Under each side of a carriage hangs a bar with four track rollers; 600 a year. Datum: bar centre in the rollers' plane, x along, y outward, z up.

- Rods of 10 mm at z ±20.9; the rollers use them alternately, 2,400 N at most each. Room: y −23.5 to 17, z ±16, but only to y 15 at the side hole, whose cap reaches in.
- Rollers: 35 × 15.9, inner ring 18 across, each with a 2 mm shim, 18 across, on its inner side. Each turns on a steel eccentric with 0.5 mm throw: 22 mm head, 4.5 thick, flush with the outer face; 10 mm pilot from 23.05 to 26 mm deep; M6 × 35 screw through it.
- Carriage leg: 10 × 106 mm, underside z 14.5, centred on y −14, with M6 threads at x 0, ±33, ±45. Screws come from below.
- Rubber buffers, 20 mm, at y −10, z −2 must meet the bar's ends before x ±97 gets there.
- Both rods need oil, from a gun through a 25 mm side hole that passes x −88 to 88.

The eccentrics must sit square in two walls, so the bar is milled from solid 6061-T6, and each eccentric's two bores and thread are cut in one set-up.

The bar measures 206 × 35.5 × 29 mm; its ends at ±103 reach the buffers first. Four pockets, 42 × 17.9 mm with R5.5 corners, take roller and shim at 45 mm pitch, with 3 mm webs between. The outer wall guides the eccentric's head. The thicker inner wall guides its pilot and leaves 9 mm of M6 thread. A shallow seat, 1 mm deep, holds the shim while the roller goes in.

The five carriage screws pass through the bar in 6.6 mm holes, so it can shift 0.3 mm to suit the rods before it is tightened.

At x ±95 a 10 mm upright hole holds a felt that touches both rods. A nipple feeds it, sunk in a 12 mm seat so that nothing stands out of the bar.

The part in CadQuery (millimetres):

```python
"""Roller bar. The rollers' plane is y = 0; the eccentrics go in from +y."""

import cadquery as cq

CLEAR = {5: 5.5, 6: 6.6, 8: 9}
BAND_YS = (-42, 0, 42)
ROD_Y = 56
ROLLER_W = 15.9
ROLLER_PITCH = 45
ROLLER_XS = [(k - 1.5) * ROLLER_PITCH for k in range(4)]
BAR_SCREW_XS = (-ROLLER_PITCH, -33, 0, 33, ROLLER_PITCH)  # their clearance lets the bars take up the rods' gauge, 0.6 either way
BAR_L, BAR_H, BAR_IN, BAR_OUT = 206, 29, 22, 13.5  # in and out: from the plane of the rollers
SHIM_T = 2
SHIM_SEAT = 19.4
POCKET_L, POCKET_W, POCKET_R = 42, ROLLER_W + SHIM_T, 5.5
ECC_D = 22
PILOT_BORE, ECC_L = 10, 26  # the eccentric turns in both walls: on its head, and on a pilot in line with it
ECC_SHOULDER = BAR_OUT - ROLLER_W / 2
SHIM_DEEP, PILOT_DEEP = ECC_SHOULDER + ROLLER_W + SHIM_T, ECC_L + 0.4
FELT_X = 95
FELT_HOLE = 10
NIPPLE_SEAT, NIPPLE_DEEP = 12, 3.2


top = cq.Workplane("XY", origin=(0, 0, BAR_H / 2))
outside = cq.Workplane("ZX", origin=(0, BAR_OUT, 0))  # local x is z, local y is x

pockets = (
    cq.Workplane("XY")
    .pushPoints([(x, 0) for x in ROLLER_XS])
    .box(POCKET_L, POCKET_W, 2 * BAR_H)
    .edges("|Z")
    .fillet(POCKET_R)
)

bar = (
    cq.Workplane("XY", origin=(0, (BAR_OUT - BAR_IN) / 2, 0))
    .box(BAR_L, BAR_IN + BAR_OUT, BAR_H)
    .cut(pockets)
    .copyWorkplane(top)
    .pushPoints([(-FELT_X, 0), (FELT_X, 0)])
    .hole(FELT_HOLE)
    .copyWorkplane(top)
    .pushPoints([(x, BAND_YS[2] - ROD_Y) for x in BAR_SCREW_XS])
    .hole(CLEAR[6])
    .copyWorkplane(outside)
    .pushPoints([(0, x) for x in ROLLER_XS])
    .cboreHole(6, ECC_D, BAR_OUT)
    .copyWorkplane(outside)
    .pushPoints([(0, x) for x in ROLLER_XS])
    .cboreHole(PILOT_BORE, SHIM_SEAT, SHIM_DEEP, PILOT_DEEP)
    .copyWorkplane(outside)
    .pushPoints([(0, x) for x in (-FELT_X, FELT_X)])
    .cboreHole(6, NIPPLE_SEAT, NIPPLE_DEEP, BAR_OUT)
)

result = bar
```
